We need the panel that carries a neon-look LED sign: 5,000 a year, with other motifs to follow, so no tooling tied to the artwork.

The enclosed artwork table gives 26 centrelines and one wire point on each. The outermost line is an 864 x 403 mm border, and the tightest bend has 5 mm radius. Along every line runs a silicone cover of 70 Shore A, with an 8 mm wide head over a foot 7.1 wide and 2.7 deep. It must hold by its foot. Beneath it, untouched by it, lies LED strip 5 mm wide and 1 mm high overall. Up to four 1.1 mm wires reach the strip from the back at each wire point.

Two hooks of 3 mm wire, 650 mm apart and centred on the border, carry the sign. Proof load is 165 N in all. Fitters also lift the finished sign, 41 N, flat by one end.

Limit 1,000 x 500 mm. Dry, indoors, 40 °C. The ground should look black.

Changing artwork points to routing, so this is black cast acrylic sheet, drilled, grooved and cut out in one set-up. The panel is 900 x 450 mm.

The groove is 6.5 mm wide, which squeezes the 7.1 mm foot by 0.3 mm a side. Its depth of 4.2 mm takes the foot, the strip and 0.5 mm between them. Bottom corners of 0.75 mm radius soften the notch and still leave 5 mm of flat floor for the strip.

Thickness follows from lifting by one end. With 8 mm sheet, 3.8 mm remains under the border groove: 41 N x 432 mm over 450 mm of width gives 39 N·mm per millimetre, and 6 x 39 / 3.8² = 16 MPa. I estimate about 40 at the groove's corner, to be tested; acrylic breaks at about 70.

Wire holes are 4.5 mm, for four wires in a 4.4 mm row. The 5 mm hanging holes lie 9 mm below the top edge, which leaves 6.5 mm above them and 8.75 mm to the border groove. Shear there is 0.8 MPa at proof load.

The part in FreeCAD (millimetres):

```python
"""Backboard."""

import math

import FreeCAD as App
import Part
from FreeCAD import Vector

BOARD_W, BOARD_H, BOARD_R = 900, 450, 30
BOARD_T, EDGE_BREAK = 8, 0.5  # cast sheet, 3.8 thick under the grooves, both edges broken
HANG_D, HANG_PITCH, HANG_DROP = 5, 650, 9
HANG_HOLES = [(side * HANG_PITCH / 2, BOARD_H - HANG_DROP) for side in (-1, 1)]
GROOVE_W, GROOVE_DEPTH, GROOVE_R = 6.5, 4.2, 0.75
FEED_D = 4.5  # one wire hole under each line
CAP, BOWL_W, BOWL_R = 141, 35, 17
BORDER_W, BORDER_H, BORDER_R = 864, 403, 28
LETTER_I = [[(0, 0), (0, CAP)]]
LETTER_C = [[(BOWL_W, 45), (BOWL_W, 0, BOWL_R), (0, 0, BOWL_R), (0, CAP, BOWL_R), (BOWL_W, CAP, BOWL_R), (BOWL_W, 92)]]
LETTER_E = [[(39, 0), (0, 0, 11), (0, CAP, 11), (30, CAP)], [(35, 58), (1, 58)]]
LETTER_O = [[(0, 0, BOWL_R), (0, CAP, BOWL_R), (BOWL_W, CAP, BOWL_R), (BOWL_W, 0, BOWL_R)]]
LETTER_L = [[(30, 0), (0, 0, 5), (0, CAP)]]
LETTER_D = [[(0, -1, 5), (0, CAP, 5), (36, CAP - 2, 21), (36, 5, 25)]]
LETTER_B = [[(0, 30), (0, CAP, 6), (37, CAP, 26), (37, 93, 45), (22, 72)], [(0, 30), (0, -1, 6), (36, 2, 31), (37, 73, 26), (1, 73)]]
LETTER_R = [[(0, 75), (0, CAP, 18), (37, CAP, 18), (37, 52, 19), (1, 52)], [(0, 75), (0, 0)], [(38, 1), (23, 52)]]
BORDER = [[(i * BORDER_W / 2, j * BORDER_H / 2, BORDER_R) for i, j in ((-1, -1), (-1, 1), (1, 1), (1, -1))]]
GLASS = [[(-40, 42, 17), (-48, 121, 240), (-76, 206, 100), (-77, 244, 17), (-49, 242, 12), (-31, 197, 19), (2, 195, 19), (2, 249, 7),
          (15, 251, 6), (23, 213, 11), (49, 208, 21), (66, 247, 8), (81, 250, 6), (57, 136, 420), (48, 48, 17), (6, 41, 260)]]
FROTH = [[(-80, 253, 17), (-80, 287, 17), (-54, 291, 5), (-44, 307, 29), (-11, 310, 5), (1, 330, 16), (22, 330, 24), (45, 307, 32),
          (82, 301, 19), (79, 265, 16), (49, 259, 5), (44, 231, 13), (30, 219, 7), (25, 268, 18), (-11, 266, 15), (-11, 211, 7),
          (-26, 219, 9), (-30, 253, 15)]]
GLASS_FOOT = [[(-41, 0, 13), (-40, 28, 14), (45, 28, 12), (45, 5, 11), (10, 0, 200)]]
LARGE_RING, MIDDLE_RING, SMALL_RING = [64], [32], [29]
TOP_ROW, LOW_ROW, GLASS_PITCH, GLASS_Y = 222, 55, 620, 60
UPPER_BUBBLE, CENTRE_BUBBLE, LOWER_BUBBLE = (-34, 171), (11, 132), (-12, 74)


def on_glasses(*spots):
    return [(side * GLASS_PITCH / 2 + x, GLASS_Y + y) for side in (-1, 1) for x, y in spots]


LINES = {
    "I": (LETTER_I, "ice blue", [(-182, TOP_ROW)]),
    "C": (LETTER_C, "lemon", [(-155, TOP_ROW), (-23, TOP_ROW)]),
    "green E": (LETTER_E, "green", [(-99, TOP_ROW)]),
    "O": (LETTER_O, "pink", [(38, TOP_ROW)]),
    "L": (LETTER_L, "green", [(98, TOP_ROW)]),
    "D": (LETTER_D, "ice blue", [(146, TOP_ROW)]),
    "B": (LETTER_B, "golden", [(-98, LOW_ROW)]),
    "golden E": (LETTER_E, "golden", [(-38, LOW_ROW), (11, LOW_ROW)]),
    "R": (LETTER_R, "golden", [(60, LOW_ROW)]),
    "border": (BORDER, "red", [(0, BOARD_H / 2)]),
    "glass": (GLASS, "red", on_glasses((0, 0))),
    "glass foot": (GLASS_FOOT, "red", on_glasses((0, 0))),
    "froth": (FROTH, "white", on_glasses((0, 0))),
    "large ring": (LARGE_RING, "white", on_glasses(CENTRE_BUBBLE)),
    "middle ring": (MIDDLE_RING, "white", on_glasses(UPPER_BUBBLE, CENTRE_BUBBLE)),
    "small ring": (SMALL_RING, "white", on_glasses(LOWER_BUBBLE)),
}
# where the wire enters each line, on its centreline
FEEDS = {
    "I": (0, 66),
    "C": (0, 73),
    "green E": (3.5, 58),
    "O": (0, 66),
    "L": (5, 0),
    "D": (0.953, 1.966),
    "B": (0, 30),
    "golden E": (3.5, 58),
    "R": (0, 75),
    "border": (-GLASS_PITCH / 2, -BORDER_H / 2),
    "glass": (8.988, 250.075),
    "glass foot": (0, 28),
    "froth": (-17.513, 215.684),
    **{line: (0, -LINES[line][0][0] / 2) for line in ("large ring", "middle ring", "small ring")},
}
FEED_HOLES = [(x + FEEDS[line][0], y + FEEDS[line][1]) for line, (_, _, places) in LINES.items() for x, y in places]


def corner_arc(before, corner, after):
    """Start, middle and end of the arc that rounds a corner."""
    at, radius = Vector(*corner[:2]), corner[2]
    back = (Vector(*before[:2]) - at).normalize()
    ahead = (Vector(*after[:2]) - at).normalize()
    half = back.getAngle(ahead) / 2
    reach = radius / math.tan(half)
    middle = at + (back + ahead).normalize() * (radius / math.sin(half) - radius)
    return [at + back * reach, middle, at + ahead * reach]


def centreline(stroke, closed):
    arcs = [
        corner_arc(stroke[i - 1], corner, stroke[(i + 1) % len(stroke)])
        for i, corner in enumerate(stroke)
        if len(corner) == 3
    ]
    position = arcs[-1][2] if closed else Vector(*stroke[0])
    edges = []
    for start, middle, end in arcs:
        edges.append(Part.LineSegment(position, start).toShape())
        edges.append(Part.Arc(start, middle, end).toShape())
        position = end
    if not closed:
        edges.append(Part.LineSegment(position, Vector(*stroke[-1])).toShape())
    return Part.Wire(edges)


def band(stroke, width):
    """The outlines that a round pen of this width draws along a stroke."""
    if not isinstance(stroke, list):
        return [Part.Wire(Part.makeCircle((stroke + side * width) / 2)) for side in (1, -1)]
    if len(stroke) == 2:
        start, end = (Vector(*point) for point in stroke)
        along = (end - start).normalize() * (width / 2)
        across = Vector(-along.y, along.x, 0)
        return [
            Part.Wire([
                Part.LineSegment(start - across, end - across).toShape(),
                Part.Arc(end - across, end + along, end + across).toShape(),
                Part.LineSegment(end + across, start + across).toShape(),
                Part.Arc(start + across, start - along, start - across).toShape(),
            ])
        ]
    closed = len(stroke[0]) == 3
    path = centreline(stroke, closed)
    outlines = path.makeOffset2D(width / 2).Wires
    if closed:
        outlines = outlines + path.makeOffset2D(-width / 2).Wires
    return outlines


def groove_room(strokes):
    room = None
    for stroke in strokes:
        face = Part.makeFace(band(stroke, GROOVE_W), "Part::FaceMakerBullseye")
        solid = face.extrude(Vector(0, 0, -GROOVE_DEPTH))
        room = room.fuse(solid) if room else solid
    room = room.removeSplitter()
    floor = min(room.Faces, key=lambda face: face.CenterOfMass.z)
    return room.makeFillet(GROOVE_R, floor.Edges)


def holes(places, diameter):
    return [Part.makeCylinder(diameter / 2, BOARD_T, Vector(x, y, -BOARD_T)) for x, y in places]


board = Part.makeBox(BOARD_W, BOARD_H, BOARD_T, Vector(-BOARD_W / 2, 0, -BOARD_T))
board = board.makeFillet(BOARD_R, [edge for edge in board.Edges if edge.BoundBox.ZLength > BOARD_T / 2])
board = board.makeChamfer(EDGE_BREAK, [edge for edge in board.Edges if edge.BoundBox.ZLength < BOARD_T / 2])
for strokes, _, places in LINES.values():
    room = groove_room(strokes)
    for x, y in places:
        board = board.cut(room.translated(Vector(x, y, 0)))

board = board.cut(holes(FEED_HOLES, FEED_D))
board = board.cut(holes(HANG_HOLES, HANG_D))

result = board.removeSplitter()
Part.show(result)
```
